Design the metal backbone of a hot-swap tray for a 2.5-inch drive, 300,000 a year. Datum: x from the drive's middle, z from its base, y rearward from the back of the tray's front wall.

- Drive: up to 70.1 mm wide, y 5.65 to 106.1. Flat M3 screws, 2.8 long with 4.6 heads, enter it 2 at y 15.5 and 92.1, z 3.
- Bay: grooves 78 across at z 7.6, ledges at x ±37.2 below. On the right a further groove, at z 11.4, takes a stop tab, y 1.2 to 3, out to x 37.7.
- Lever: 13 high, on a 2.5 pin with 1.9 tail at x 31.4, y -9; 75 N. Two claws, z 4 to 5.6 and 9.4 to 11, swing out rightward. It stops at 54 degrees. Its spring's leg hooks into the front wall at x 26.9, z 8.9.
- Latch housing: 13.2 high, x -37 to -14.4, front shoulder y -9.6, 2.2 screw at x -30.5. Its spring, bore 3, needs a seat at x -25.
- Earthing fingers, 3.2 wide, above and below: x -29, -20.7, then six from -12.4 every 6.75.
- Light pipe: 1.6 pegs, left, y 53 and 99, z 3.
- Air: 0.7 l/s.

One galvanised steel stamping, 0.8 thick, shields, earths and carries everything, and a progressive die suits the volume. The rails stand 70.2 apart inside, 0.1 over the widest drive, with countersinks for the flat screws. Guide edges reach x ±38.8 for the grooves.

A front wall with two flanges, 15 high, forms a channel that takes the housing and the lever between its flanges. The pivot holes are 2.6 above and 2.0 below, so the pin's shoulder rests on the lower flange. The left rail bends back from the wall. The right one bends down from the top flange, and its front end is slotted for the claws and stops the lever. A tab with a tapped M2 collar, 1.5 deep, ties that rail to the wall.

Eighteen vents of 3.9 × 4.2 pass the air, with strips of at least 0.8 between them. The rightmost of the upper row also holds the leg of the lever's spring. A tang lanced from the wall enters the spring's bore. Slots and windows in the flanges take the fingers.

CAD program (CadQuery, mm):

```python
"""Frame."""

import math

import cadquery as cq

FIT = 0.1
SHEET, BEND_R, CORNER = 0.8, 0.8, 0.4
BEND = SHEET + BEND_R
RELIEF, RELIEF_DEPTH = 1, 0.4  # beside a bend: width, and how far it passes the bend
HEIGHT = 15
MID = HEIGHT / 2
FRONT, EAR, LEFT, FLANGE_END, WALL_X = -9.6, -11.6, -37, -2.6, 33.3  # edges of the flanges and the rear wall
NOTCH = BEND + RELIEF_DEPTH
PIVOT_X, PIVOT_Y = 31.4, -9
VENT_W, VENT_H, VENT_R, VENT_PITCH, VENT_X, VENT_Z = 3.9, 4.2, 0.4, 4.75, -13.05, 2.5
VENTS = [(VENT_X + i * VENT_PITCH, MID + j * VENT_Z) for i in range(9) for j in (-1, 1)]  # together more open than the air windows in the lever
SCREW_X, SCREW_HOLE_D = -30.5, 2.4  # housing screw
TANG_W, TANG_L = 2.2, 2.4  # lanced tang in the button spring's bore
RAIL_IN = 35.1  # SFF-8201: the drive is 69.85 +-0.25 wide
HOLE_Y, HOLE_PITCH, HOLE_Z = 15.5, 76.6, 3  # SFF-8201 side holes, M3; the drive begins 9.85 before the first
DRIVE_HOLES = [(HOLE_Y, HOLE_Z), (HOLE_Y + HOLE_PITCH, HOLE_Z)]
DRIVE_HOLE_D, DRIVE_SINK_D = 3.4, 4.6  # SFF-8201: flush M3 screws with undercut heads, 2.8 long at most, enter the 2 that a 7 mm drive allows
RAIL_H, RAIL_END, ROOT_H, GUIDE_OUT = 8, 105.5, 7.8, 38.8
RAIL_OUT = RAIL_IN + SHEET
ROOT_X, WEB_H, GUIDE_IN = RAIL_OUT - BEND, RAIL_H - BEND, RAIL_OUT + BEND_R  # where bends begin
STOP_Y0, STOP_Y1, STOP_Z, STOP_OUT = 1.2, 3, 11.8, 37.7
RIGHT_GUIDE_Y0, RIGHT_GUIDE_Y1 = STOP_Y1 + RELIEF, 108.5  # the guide edge begins within the rail screw's clamp
PEGS = [(53, HOLE_Z), (99, HOLE_Z)]
PEG_HOLE_D = 1.9
PEG_SINK_D = 2.8
LUG_GAP = 7
LEFT_GUIDES = [(6, PEGS[0][0] - LUG_GAP / 2), (PEGS[0][0] + LUG_GAP / 2, 95.5)]  # parted for the light pipe's front lug
SMALL_HOLES, SMALL_HOLE_D = [(78.5, 4.2), (82, 4.2)], 1.2
TIE_Y = 3.1
TIE_Z = 4
TIE_D = 2
TIE_HOLE_D = 2.4
TAB_Z0, TAB_Z1, TAB_END, COLLAR_H = NOTCH, 7.4, 5.3, 0.7  # the rail screw's tab, with as high a collar as the sheet gives
FINGER_PITCH, WIDE_PITCH, THIRD_FINGER = 6.75, 8.3, -12.4
FINGERS = [THIRD_FINGER - i * WIDE_PITCH for i in (2, 1)] + [THIRD_FINGER + i * FINGER_PITCH for i in range(6)]
SLOT_W, SLOT_Y, SLOT_DEPTH, SLOT_EXTRA, WINDOW_FRONT, TOOTH_END = 3.9, -6.7, 1, 1.6, -5, -2.8
SLOTS = [(FINGERS[0] + SLOT_EXTRA / 2, SLOT_W + SLOT_EXTRA), *[(x, SLOT_W) for x in FINGERS[1:]]]  # (middle, width)
WINDOWS = [(x - SLOT_W / 2, x + SLOT_W / 2) for x in FINGERS]
WALL_WINDOWS = [WINDOWS[0], (WINDOWS[1][0], WINDOWS[2][1]), *WINDOWS[3:]]  # the second and third are one in the bend
BUTTON_X = -25
CLAW_LOW, CLAW_HIGH, CLAW_PLAY, CLAW_SLOT_END = 1.9, 3.5, 0.3, -1.6
LAND_Y = EAR + 0.15  # the end wall's middle land stands back by the knuckle's draft, so that all three lands stop it
PIN_D = 2.5
PIN_TAIL_D = 1.9
FLANGE_FRONT = [(LEFT, FRONT, CORNER), (PIVOT_X - 3.2, FRONT, CORNER), (PIVOT_X - 0.9, EAR, CORNER)]
FLANGE_BACK = [(WALL_X, -BEND), *[corner for i, (x0, x1) in reversed(list(enumerate(WINDOWS))) for corner in (
    (x1, TOOTH_END, CORNER) if i == 1 else (x1, -BEND), (x1, WINDOW_FRONT, CORNER),
    (x0, WINDOW_FRONT, CORNER), (x0, TOOTH_END, CORNER) if i == 2 else (x0, -BEND))], (-WALL_X, -BEND)]
TOP_FLANGE = [*FLANGE_FRONT, (ROOT_X, EAR), (ROOT_X, -NOTCH), (WALL_X, -NOTCH, 0.3), *FLANGE_BACK, (-WALL_X, -NOTCH, 0.3),
              (-WALL_X - RELIEF, -NOTCH, CORNER), (-WALL_X - RELIEF, 1, CORNER), (LEFT, 1, CORNER)]
BOTTOM_FLANGE = [*FLANGE_FRONT, (RAIL_OUT, EAR, CORNER), (RAIL_OUT, FLANGE_END, CORNER), (WALL_X, FLANGE_END, CORNER), *FLANGE_BACK[:-2],
                 (WINDOWS[0][0], FLANGE_END, CORNER), (LEFT, FLANGE_END, CORNER)]
WALL_FOOT = [(-WALL_X, BEND), *[corner for x0, x1 in WALL_WINDOWS for corner in (
    (x0, BEND), (x0, NOTCH, 0.3), (x1, NOTCH, 0.3), (x1, BEND))], (WALL_X, BEND)]
REAR_WALL = [(WINDOWS[0][0], 0, CORNER), *WALL_FOOT[2:], (WALL_X, TAB_Z0, 0.2), (RAIL_IN - BEND, TAB_Z0), (RAIL_IN - BEND, TAB_Z1), (WALL_X, TAB_Z1, 0.2),
             *[(x, HEIGHT - z, *radius) for x, z, *radius in WALL_FOOT[::-1]],
             (-WALL_X, ROOT_H, CORNER), (-ROOT_X, ROOT_H), (-ROOT_X, 0)]  # the left rail's root has its full height
TIE_TAB = [(BEND_R, TAB_Z0), (TAB_END, TAB_Z0, CORNER), (TAB_END, TAB_Z1, CORNER), (BEND_R, TAB_Z1)]
RELIEF_Z = WEB_H - RELIEF_DEPTH
LEFT_RAIL = [(BEND_R, 0), (RAIL_END, 0, 2), (RAIL_END, ROOT_H, 0.8), *[corner for y0, y1 in LEFT_GUIDES[::-1] for corner in (
    (y1 + RELIEF, ROOT_H, CORNER), (y1 + RELIEF, RELIEF_Z, CORNER), (y1, RELIEF_Z, 0.3), (y1, WEB_H),
    (y0, WEB_H), (y0, RELIEF_Z, 0.3), (y0 - RELIEF, RELIEF_Z, CORNER), (y0 - RELIEF, ROOT_H, CORNER))], (BEND_R, ROOT_H)]
LEFT_EDGES = [[(-GUIDE_IN, y0), (-GUIDE_IN, y1), (-GUIDE_OUT, y1, 1), (-GUIDE_OUT, y0, 1)] for y0, y1 in LEFT_GUIDES]
UPPER_SLOT = [(EAR, MID + CLAW_HIGH + CLAW_PLAY, CORNER), (CLAW_SLOT_END, MID + CLAW_HIGH + CLAW_PLAY, CORNER),
              (CLAW_SLOT_END, MID + CLAW_LOW - CLAW_PLAY, CORNER), (LAND_Y, MID + CLAW_LOW - CLAW_PLAY, CORNER)]
RIGHT_RAIL = [(EAR, HEIGHT - BEND), *UPPER_SLOT, *[(y, HEIGHT - z, radius) for y, z, radius in UPPER_SLOT[::-1]],
              (EAR, 1, CORNER), (-NOTCH, 1, CORNER), (-NOTCH, 0, CORNER), (RAIL_END, 0, 2), (RAIL_END, 4, 2), (RIGHT_GUIDE_Y1, RELIEF_Z),
              (RIGHT_GUIDE_Y1, WEB_H), (RIGHT_GUIDE_Y0, WEB_H), (RIGHT_GUIDE_Y0, RELIEF_Z, 0.3), (STOP_Y1, RELIEF_Z, CORNER),
              (STOP_Y1, STOP_Z - BEND), (STOP_Y0, STOP_Z - BEND), (STOP_Y0, STOP_Z - NOTCH, 0.3), (STOP_Y0 - RELIEF, STOP_Z - NOTCH, CORNER),
              (STOP_Y0 - RELIEF, HEIGHT - NOTCH, CORNER), (-NOTCH, HEIGHT - NOTCH, 0.3), (-NOTCH, HEIGHT - BEND)]
RIGHT_GUIDE = [(GUIDE_IN, RIGHT_GUIDE_Y0), (GUIDE_IN + 0.9, RIGHT_GUIDE_Y0, CORNER), (GUIDE_IN + 0.9, HOLE_Y, 2), (GUIDE_OUT, HOLE_Y + 3, 2),
               (GUIDE_OUT, RIGHT_GUIDE_Y1 - 5, 2), (GUIDE_IN + 0.4, RIGHT_GUIDE_Y1), (GUIDE_IN, RIGHT_GUIDE_Y1)]
STOP_TAB = [(GUIDE_IN, STOP_Y0), (STOP_OUT, STOP_Y0, CORNER), (STOP_OUT, STOP_Y1, CORNER), (GUIDE_IN, STOP_Y1)]


def outline(corners):
    """A sketch of a polygon; a corner's third number is its radius."""
    wire = cq.Wire.makePolygon([cq.Vector(*c[:2]) for c in corners], close=True)
    for radius in sorted({c[2] for c in corners if len(c) == 3}):
        vertices = wire.Vertices()
        rounded = [min(vertices, key=lambda v: (v.Center() - cq.Vector(*c[:2])).Length) for c in corners if c[2:] == (radius,)]
        wire = wire.fillet2D(radius, rounded)
    return cq.Sketch().face(wire)


def fold(start, length, first, second):
    """A right-angled bend of the frame. Its axis runs from start, the positive way; first and second point from the axis to its two ends."""
    normal = cq.Vector(first).cross(cq.Vector(second))
    diagonal = math.sqrt(0.5)
    return (
        cq.Workplane(cq.Plane(start, first, normal))
        .moveTo(BEND_R, 0)
        .lineTo(BEND, 0)
        .threePointArc((BEND * diagonal, BEND * diagonal), (0, BEND))
        .lineTo(0, BEND_R)
        .threePointArc((BEND_R * diagonal, BEND_R * diagonal), (BEND_R, 0))
        .close()
        .extrude(length * sum(normal.toTuple()))
    )


def sheet(plane, offset, face):
    """A flat face of the frame."""
    return cq.Workplane(plane).workplane(offset=offset).placeSketch(face).extrude(SHEET)


def sunk_holes(body, x, side, places, hole_d, sink_d):
    """Countersunk holes in a rail, from its face at x, which looks to that side."""
    plane = cq.Plane((x, 0, 0), (0, side, 0), (side, 0, 0))
    return (
        body.copyWorkplane(cq.Workplane(plane))
        .pushPoints([(side * y, z) for y, z in places])
        .cskHole(hole_d, sink_d, 90, SHEET)
    )


def channel():
    part = fold((-WALL_X, -BEND, HEIGHT - BEND), 2 * WALL_X, (0, 1, 0), (0, 0, 1))
    part = part.union(fold((WINDOWS[0][1], -BEND, BEND), WALL_X - WINDOWS[0][1], (0, 1, 0), (0, 0, -1)))
    for x0, x1 in WALL_WINDOWS:
        part = part.cut(cq.Workplane("XY").moveTo((x0 + x1) / 2, 0).rect(x1 - x0, 4 * BEND).extrude(HEIGHT))
    # Tab with the tapped collar of the rail screw
    collar = cq.Workplane("YZ", origin=(RAIL_IN, TIE_Y, TIE_Z))
    part = (
        part.union(fold((RAIL_IN - BEND, BEND_R, TAB_Z0), TAB_Z1 - TAB_Z0, (1, 0, 0), (0, -1, 0)))
        .union(sheet("YZ", RAIL_IN - SHEET, outline(TIE_TAB)))
        .union(collar.circle((TIE_D + SHEET) / 2).extrude(-SHEET - COLLAR_H))
        .cut(cq.Workplane("YZ", origin=(RAIL_IN, TIE_Y, TIE_Z)).circle(TIE_D / 2).extrude(-SHEET - COLLAR_H))
    )
    # Rear wall, with the tang that seats the button spring
    vents = (
        cq.Workplane("XZ")
        .pushPoints(VENTS)
        .box(VENT_W, VENT_H, SHEET, centered=(True, True, False))
        .edges("|Y")
        .fillet(VENT_R)
    )
    wall = (
        sheet("XZ", 0, outline(REAR_WALL))
        .cut(vents)
        .cut(cq.Workplane("XZ").moveTo(SCREW_X, MID).circle(SCREW_HOLE_D / 2).extrude(SHEET))
        .cut(cq.Workplane("XZ").moveTo(BUTTON_X, MID - TANG_L / 2).rect(TANG_W, TANG_L).extrude(SHEET))
    )
    low, high, tip = MID - SHEET / 2, MID + SHEET / 2, -SHEET / 2 - TANG_L
    tang = (
        cq.Workplane("YZ")
        .workplane(offset=BUTTON_X - TANG_W / 2)
        .placeSketch(outline([(0, high), (0, low, CORNER), (tip, low), (tip, high)]))
        .extrude(TANG_W)
    )
    part = part.union(wall).union(tang)
    # Flanges, with the pivot holes and the fingers' slots and windows
    for corners, z, pin in ((TOP_FLANGE, HEIGHT - SHEET, PIN_D), (BOTTOM_FLANGE, 0, PIN_TAIL_D)):
        face = outline(corners).push([(PIVOT_X, PIVOT_Y)]).circle((pin + FIT) / 2, mode="s").reset()
        part = part.union(sheet("XY", z, face))
    for x, width in SLOTS:
        slot = (
            cq.Workplane("XY", origin=(x, SLOT_Y, 0))
            .box(width, SLOT_DEPTH, HEIGHT, centered=(True, True, False))
            .edges("|Z")
            .fillet(0.2)
        )
        part = part.cut(slot)
    return part


def left_rail():
    """Bent back from the rear wall; the light pipe lies on its guide edge."""
    web = outline(LEFT_RAIL).push(SMALL_HOLES).circle(SMALL_HOLE_D / 2, mode="s").reset()
    part = fold((-ROOT_X, BEND_R, 0), ROOT_H, (-1, 0, 0), (0, -1, 0)).union(sheet("YZ", -RAIL_OUT, web))
    for (y0, y1), edge in zip(LEFT_GUIDES, LEFT_EDGES):
        part = part.union(fold((-GUIDE_IN, y0, WEB_H), y1 - y0, (1, 0, 0), (0, 0, 1)))
        part = part.union(sheet("XY", RAIL_H - SHEET, outline(edge)))
    part = sunk_holes(part, -RAIL_OUT, -1, DRIVE_HOLES, DRIVE_HOLE_D, DRIVE_SINK_D)
    return sunk_holes(part, -RAIL_IN, 1, PEGS, PEG_HOLE_D, PEG_SINK_D)


def right_rail():
    """Bent down from the top flange; its front is the end wall, slotted for the claws."""
    web = outline(RIGHT_RAIL).push([(TIE_Y, TIE_Z)]).circle(TIE_HOLE_D / 2, mode="s").reset()
    part = (
        fold((ROOT_X, EAR, HEIGHT - BEND), -NOTCH - EAR, (1, 0, 0), (0, 0, 1))
        .union(sheet("YZ", RAIL_IN, web))
        .union(fold((GUIDE_IN, RIGHT_GUIDE_Y0, WEB_H), RIGHT_GUIDE_Y1 - RIGHT_GUIDE_Y0, (-1, 0, 0), (0, 0, 1)))
        .union(sheet("XY", RAIL_H - SHEET, outline(RIGHT_GUIDE)))
        .union(fold((GUIDE_IN, STOP_Y0, STOP_Z - BEND), STOP_Y1 - STOP_Y0, (-1, 0, 0), (0, 0, 1)))
        .union(sheet("XY", STOP_Z - SHEET, outline(STOP_TAB)))
    )
    part = sunk_holes(part, RAIL_OUT, 1, DRIVE_HOLES, DRIVE_HOLE_D, DRIVE_SINK_D)
    return sunk_holes(part, RAIL_OUT, 1, PEGS[:1], PEG_HOLE_D, PEG_SINK_D)


result = channel().union(left_rail()).union(right_rail())
```
